- Frame and handle of a paint spray gun, 20,000 a year. Leads air (180 l/min, 3.5 bar, proof 5.25) from hose fitting through the valve to nozzle and cup, and paint to the nozzle.
- Datum: needle axis x, forward; cup axis z, up; mm.
- Hose fitting: M10×0.75 at (−105.8, −107), leaning 20° forward.
- Rear bush: M10×1 at x −82.5, O-ring 8.5×1.
- Valve plunger: Ø6.14, 1 mm cord seal at x −49.4; valve ring 5×1.5 shuts at −62.35. Travel 4.3 rearward.
- Front, M8×1: packing box bottoms at −10, nozzle's 45° cone at 19.5. Packing nut M6×0.75 enters behind, at −17.
- Cap washer at 23.5, inside an M22×1 ring.
- Lid: Ø26 face at z −14.5, bore 18.8, flats 15.5 apart. Connector: M10×1, face at z −23.5.
- Trigger: Ø6 eyes at (−38, 13), ears 17.6 apart inside; 100 N.
- Hangs from an 8 mm bar.

The bores want a solid block and the hand wants a slim grip, so one A356 aluminium casting does both. It is cast in a gravity die parted on the middle plane, 17 mm thick over the grip, with 1.5° draft, then machined and powder coated.

- The valve's bores step down from 9 to 7 to 6.2 mm from the rear, so one setting keeps them in line. A 0.4 mm lead-in protects the plunger's seal.
- Air ducts are straight drillings from outer faces, each within 12 diameters. Two mouths are tapped for set screws.
- The 6.8 mm bridge duct lies at z 13, level with the trigger's pivot. A through pin would cut it, so the trigger hangs on two cast pegs, 5.4 mm across.
- Two flats on the lower spigot key the lid; a third lets air down to the cup.
- A tapered pocket, open at the foot, lightens the grip.
- The hook's mouth is 10 mm, for the 8 mm bar.

The model, in CadQuery:

```python
"""Body."""

import cadquery as cq
from math import cos, radians, sin, tan

draft, point = 1.5, 0.3  # point: length of a drill's tip, in diameters
ring_thread = (22, 1)
gland_thread = (6, 0.75)
nozzle_thread, port_thread, nipple_thread, port_l = (8, 1), (10, 1), (10, 0.75), 12  # port_l: length of a stud in the body
rear_plug, top_plug = ((8, 1.25), 6), ((4, 0.7), 4)  # ISO 4026 screws that shut two drillings: thread, length
side = 8.5  # half its thickness
top_z, bridge_z, base_z, foot_z = 19, 7, -14.5, -104.5
bush_x, back_x, guide_x, gland_x, head_x, neck_x, nose_x = -82.5, -78, -47.5, -17, 11.4, 15, 23.5
heel, toe = (-112.5, 17.5), (-80, 16.5)  # the grip's edges: x at its foot, rake
groove_count, groove_pitch, groove_z = 10, 5.7, -38
inlet_rake, inlet_at = 20, (-105.8, 0, -107)
boss_d, base_d, nose_r = 14, 26, 10.7
pivot, peg_d, peg_y = (-38, 13), 5.4, 11.7
spigot_d, spigot_l, key_y, key_l, flat_x = 17.9, 9, 7.35, 5.5, 6.5  # two flats keep the lid from turning, a third passes the cup's air
chamber_d, chamber_x = 16.5, 19.5  # ring chamber round the nozzle
valve_d, seat_x, guide_d, step_x = 7, -61.8, 6.2, -55.2  # bores of the air valve and of its seal, and their rear ends
valve_seat, nozzle_seat = 1, 0.5  # depths of the 45 degree seats
guide_lead, port_lead = 0.4, 0.25
duct_z, transfer_x, transfer_angle, transfer_l, jet_r, branch_x = 13, -58.1, 62, 23, 6.6, 7.8  # air drillings
paint_x, paint_bore = -10, 7  # the paint chamber's rear end and bore
bush_l = 10
paint_d = 5.2


def turned(outside, inside=None, plane=cq.Plane.named("XY")):
    """A round piece between two outlines, along the normal of a plane."""
    inside = inside or [(0, outside[0][1]), (0, outside[-1][1])]
    section = cq.Plane(plane.origin, plane.xDir, -plane.yDir)
    points = [(d / 2, z) for d, z in outside + inside[::-1]]
    return cq.Workplane(section).polyline(points).close().revolve(360, (0, 0, 0), (0, 1, 0))


def stud(thread, shoulder, tip):
    """Outline of a male thread with its relief and chamfer."""
    (d, pitch), way = thread, 1 if tip > shoulder else -1
    root, relief = d - 1.4 * pitch, shoulder + way * (2 if pitch >= 1 else 1.5)
    return [(root, shoulder), (root, relief), (d, relief), (d, tip - way * 0.7 * pitch), (root, tip)][::way]


def drilled(plane, d, depth, thread=None, end=0):
    """What a drill and a tap take out."""
    mouth = [(thread[0], -4), (thread[0], end), (d, end)] if thread else [(d, -4)]
    return turned([*mouth, (d, depth)], [(0, -4), (0, depth + point * d)], plane)


def shape(*corners):
    """A flat outline through corners (x, y) or (x, y, radius)."""
    points = [c[:2] for c in corners]
    sketch = cq.Sketch().polygon([*points, points[0]])
    for x, y, radius in (c for c in corners if len(c) > 2):
        sketch = sketch.vertices(cq.selectors.NearestToPointSelector((x, y, 0))).fillet(radius).reset()
    return sketch


def plate(outline, half, *rounds):
    """A drafted slab on the middle plane; rounds: a radius, then points (x, z) near the edges that take it (none: all)."""
    slab = cq.Workplane("XZ").placeSketch(outline).extrude(half, taper=draft)
    for radius, *spots in rounds:
        rim = slab.faces("<Y").edges()
        if spots:
            marks = [cq.Vertex.makeVertex(x, -half, z) for x, z in spots]
            rim = rim.newObject([min(rim.vals(), key=mark.distance) for mark in marks])
        slab = rim.fillet(radius)
    return slab.mirror("XZ", union=True)


def aim(at, angle, ahead=0.0):
    """A plane at a point of the gun, or so far ahead of it, whose Z points so many degrees up from +X."""
    normal = cq.Vector(cos(radians(angle)), 0, sin(radians(angle)))
    return cq.Plane(cq.Vector(*at) + normal * ahead, cq.Vector(0, 1, 0), normal)


def raked(edge, z, ahead=0.0):
    """The point (x, z) on an edge of the grip, or so far ahead of it."""
    return edge[0] + ahead + (z - foot_z) * tan(radians(edge[1])), z


axial = aim((0, 0, 0), 0)
inlet, rear = aim(inlet_at, 90 - inlet_rake), aim((bush_x, 0, 0), 0)
base = aim((0, 0, base_z - spigot_l), 90)
nose, face = aim((nose_x, 0, 0), 180), aim((chamber_x, 0, 0), 180)
duct, transfer = aim((back_x, 0, duct_z), 0), aim((transfer_x, 0, valve_d / 2), -transfer_angle, -transfer_l)
bush_seal = port_thread[0] + 0.2
cones = [(aim((seat_x - valve_seat, 0, 0), 0), valve_d, valve_seat), (aim((step_x - guide_lead, 0, 0), 0), guide_d, guide_lead),
         (face, nozzle_thread[0], nozzle_seat), (rear, bush_seal, port_lead)]  # rim, bore, length
nose_outside = stud(ring_thread, neck_x, nose_x)
drillings = {  # each from an outer face and within 12 diameters: mouth, drill, depth, thread and its end
    "bridge duct": (duct, 6.8, 68, rear_plug[0], rear_plug[1] + 2),
    "transfer": (transfer, 3.3, transfer_l + 1.4, top_plug[0], top_plug[1] + 2.4),
    "cap feed": (aim((chamber_x, 0, jet_r), 169, -4), 3.2, 35),
    "cup feed": (aim((nose_x, 0, -jet_r), 180), 2.3, nose_x - branch_x),
    "cup branch": (aim((branch_x, 0, base_z - spigot_l), 90), 2.3, spigot_l - base_z - jet_r),
    "connector": (base, 9, port_l + 3.5, port_thread, port_l + 1.5),
    "paint": (base, paint_d, spigot_l + 13),
    "nozzle": (nose, paint_bore, nose_x - paint_x, nozzle_thread, nose_x - paint_x - 1.5),
    "gland": (nose, 5.2, nose_x - gland_x + 3.5, gland_thread, nose_x - gland_x + 1.5),
    "grip duct": (inlet, 9.3, 108.5, nipple_thread, port_l + 1.5),
    "bush seal": (rear, bush_seal, 1.8),
    "bush": (rear, 9, seat_x - bush_x - valve_seat, port_thread, bush_l + 1.5),
    "valve": (rear, valve_d, step_x - bush_x - guide_lead),
    "guide": (rear, guide_d, guide_x - bush_x + 2),
}


def blended(trunk, *branches):
    """The trunk with each branch (solid, radius) filleted onto it."""
    for branch, radius in branches:
        old = cq.Compound.makeCompound(trunk.edges().vals() + branch.edges().vals())
        trunk = trunk.union(branch)
        seam = trunk.edges().filter(lambda e: cq.Vertex.makeVertex(*e.positionAt(0.5).toTuple()).distance(old) > 1e-4)
        trunk = seam.fillet(radius)
    return trunk


def body_form():
    """The outside of the casting, less the nose and spigot, which are machined."""
    frame = shape((back_x, top_z), (back_x, -17), raked(toe, -17, 0.2), (*raked(toe, bridge_z, 0.2), 1.5), (-head_x, bridge_z, 1), (-head_x, base_z + 1.5),
                  (head_x, base_z + 1.5), (head_x, -4), (neck_x + 0.5, 2), (12.5, top_z))
    chin_run = (neck_x + 0.5 - head_x) / 6  # slope of the frame's edge under the neck
    chin = shape((head_x - 6 * chin_run, -10), (head_x + 2 * chin_run, -2), (head_x - 6 * chin_run, -2))  # ends the rounding of the head's front
    grip = shape(raked(heel, foot_z), raked(toe, foot_z), raked(toe, -2), raked(heel, -2))
    hook = shape((-73, 17), (-39.5, 17), (-34, 37.5, 1), (-20, 37, 60), (-9.7, 35, 2), (-9.7, 29, 2), (-3.3, 29, 2), (-2, 38.7, 2), (-30, 46, 85), (-58.3, 42, 2))
    thumb_spur = shape((-103.5, -10, 1), (-103.5, -12.2, 1), (-84.2, -16.5, 6), (-87.3, -26), (-81, -26), (-80, -10))
    finger_spur = shape((-72, -58.3), (-44.5, -58.5, 1.5), (-44, -55.3, 1.5), (-70, -49.6))
    packing_boss = shape((gland_x, 9), (gland_x, -5, 1.5), (-9, -5), (-9, 9))
    land = shape(raked(toe, -4, -2), raked(toe, -16.5, -2), (*raked(toe, -15.5, 1), 1), raked(toe, -4, 1))  # under the plunger's boss
    peg = turned([(peg_d + 0.1, side - 3), (peg_d - 0.1, peg_y - 0.5), (peg_d - 1, peg_y)],
                 plane=cq.Plane.named("XZ", (pivot[0], 0, pivot[1])))
    form = blended(plate(frame, side, (5, (-30, top_z)), (3, (-25, bridge_z), (head_x, -8)), (1.2, (back_x, 0), (neck_x, 8))),
                   (plate(hook, 3.5, (0.8,)), 1.2))
    form = form.union(plate(chin, side))
    form = form.union(plate(packing_boss, 5, (1,))).union(plate(land, 3, (0.4,)))
    form = form.union(blended(plate(grip, side, (7, raked(toe, -50)), (4, raked(heel, -50))),
                              (plate(thumb_spur, 5.5, (0.8,)), 2), (plate(finger_spur, 4.5, (1.2,)), 2.5)))
    form = form.union(turned([(base_d, base_z), (base_d, base_z + 2.5), (12, base_z + 7.5)]))  # seat for the lid
    # the head swells into the nose
    head = shape((-6, 0), (neck_x, 0), (neck_x, nose_r), (12, nose_r, 6), (4, side, 40), (-6, side - 0.8))
    form = form.union(cq.Workplane("XY").placeSketch(head).revolve(360, (0, 0, 0), (1, 0, 0)))
    form = form.union(turned([(boss_d, bush_x), (boss_d, back_x + 4)], plane=axial))
    form = form.union(turned([(12.5, guide_x - 7), (12.5, guide_x - 1), (11, guide_x - 0.4), (1, guide_x)], plane=axial))
    form = form.union(turned([(6, 10), (6, 13.6), (4.5, 14.1), (0.5, 14.3)], plane=aim((0, 0, 13.5), 0)))  # button over the nose
    form = form.union(turned([(boss_d, 0), (boss_d, 8)], plane=inlet))
    form = form.union(peg).union(peg.mirror("XZ"))
    grooves = (
        cq.Workplane("XZ", origin=(0, -side, 0))
        .pushPoints([raked(heel, groove_z - k * groove_pitch, 12.5) for k in range(groove_count)])
        .slot2D(17.5, 2.8)
        .pushPoints([raked(heel, z, 13.5) for z in (groove_z + 7.5, groove_z - groove_count * groove_pitch)])
        .slot2D(18.5, 1.2)
        .extrude(-0.4, taper=30)
    )
    return form.cut(grooves).cut(grooves.mirror("XZ"))


def grip_pocket():
    """Lightens the grip from its foot."""
    sections = [cq.Workplane("XY", origin=(x, 0, z)).slot2D(length, width).val()
                for z, x, length, width in ((foot_z - 0.5, -89.9, 14, 11.5), (-14, -60.3, 8, 7.5))]
    return cq.Workplane(obj=cq.Solid.makeLoft(sections)).faces(">Z").edges().fillet(2)


body = (
    body_form()
    .union(turned(nose_outside, plane=axial))
    .union(turned([(spigot_d, 0), (spigot_d, spigot_l)], plane=base))
    .cut(cq.Workplane(base).circle(spigot_d).rect(2 * key_y, spigot_d + 1).extrude(key_l))
    .cut(cq.Workplane("XY", origin=(flat_x, 0, base_z - spigot_l - 1)).box(5, spigot_d, spigot_l + 1, centered=(False, True, False)))
    .cut(grip_pocket())
    .cut(turned([(chamber_d, chamber_x), (chamber_d, nose_x)], plane=axial))
)
body = body.cut(cq.Workplane().newObject([drilled(*sizes).val() for sizes in drillings.values()]))
body = body.cut(cq.Workplane().newObject([turned([(d + 2 * length, 0), (d, length)], plane=rim).val() for rim, d, length in cones]))

result = body
```
